This small slider carries the idler that tensions a crawler's drive belt. Use the idler's axis as datum, x along the belt and y toward it, with y 0 at the slider's face.

The idler is a 10 mm ball bearing, 4 mm wide, held by an M3 x 10 screw over a 1 mm spacer. The belt lies on top of it and may wander to y -0.6. Two upright 3 mm pins in the hull floor guide the slider at x 4.5 and -9, both at y -2.75. At the lowest setting the floor is 8.15 mm below the axis, and 6 mm of lift is needed. An M3 set screw stands on the floor and is turned from above at x -4.5. A round gearbox, 28 mm across, lies with its axis at y -18.85, 15.35 mm above the idler's.

The belt presses down with up to 25 N. 60 a year.

The belt always presses down, so the slider needs no clamp: the set screw carries it and the pins only guide. I mill it from 6061 flat bar, 19.5 mm long, 5.5 mm thick and 10.5 mm high.

One pin hole is reamed to 3.03 mm and guides over the full height. The other is 3.2 mm and only stops rotation, so the spacing of the pins cannot jam it. Both are countersunk underneath to find the pins.

The M3 thread for the set screw runs through between the pins, and the idler's thread crosses at right angles. Above the countersinks, at least 1.1 mm of metal stays round every hole. The 5.5 mm thickness gives the idler's screw 5 mm of thread.

The top ends 3 mm over the axis, 2 mm below the belt, which can therefore wander over it. The sole is 7.5 mm below the axis and clears the floor by 0.65 mm at the lowest setting.

The part in FreeCAD (millimetres):

```python
"""Idler bracket."""

import FreeCAD as App
import Part
from FreeCAD import Vector

LEAD_IN, EDGE = 0.5, 0.3  # radius of the upright corners, and how far the countersinks reach out beyond the pins
PIN_D = 3
IDLER_SPAN, IDLER_T, IDLER_H = (-12, 7.5), 5.5, (7.5, 3)  # along the belt, thick, and under and over the idler's axis
GUIDE_HOLES = {4.5: 3.03, -9: 3.2}
JACK_X = -4.5


def idler_outline():
    """Seen from above; the idler's axis is Y, and the bracket's face is y = 0."""
    x0, x1 = IDLER_SPAN
    y0, y1 = -IDLER_T, 0
    r = LEAD_IN
    up = Vector(0, 0, 1)
    return Part.Face(Part.Wire([
        Part.makeLine(Vector(x0 + r, y0, 0), Vector(x1 - r, y0, 0)),
        Part.makeCircle(r, Vector(x1 - r, y0 + r, 0), up, 270, 360),
        Part.makeLine(Vector(x1, y0 + r, 0), Vector(x1, y1 - r, 0)),
        Part.makeCircle(r, Vector(x1 - r, y1 - r, 0), up, 0, 90),
        Part.makeLine(Vector(x1 - r, y1, 0), Vector(x0 + r, y1, 0)),
        Part.makeCircle(r, Vector(x0 + r, y1 - r, 0), up, 90, 180),
        Part.makeLine(Vector(x0, y1 - r, 0), Vector(x0, y0 + r, 0)),
        Part.makeCircle(r, Vector(x0 + r, y0 + r, 0), up, 180, 270),
    ]))


under, over = IDLER_H
bracket = idler_outline().translated(Vector(0, 0, -under)).extrude(Vector(0, 0, under + over))
for x, d in GUIDE_HOLES.items():
    foot = Vector(x, -IDLER_T / 2, -under)
    sink_r = PIN_D / 2 + EDGE
    bracket = bracket.cut(Part.makeCylinder(d / 2, under + over, foot))
    bracket = bracket.cut(Part.makeCone(sink_r, 0, sink_r, foot))  # 90 degrees

# M3, for the jack screw and for the idler's
bracket = bracket.cut(Part.makeCylinder(3 / 2, under + over, Vector(JACK_X, -IDLER_T / 2, -under)))
bracket = bracket.cut(Part.makeCylinder(3 / 2, IDLER_T, Vector(0, 0, 0), Vector(0, -1, 0)))

result = bracket
Part.show(result)
```
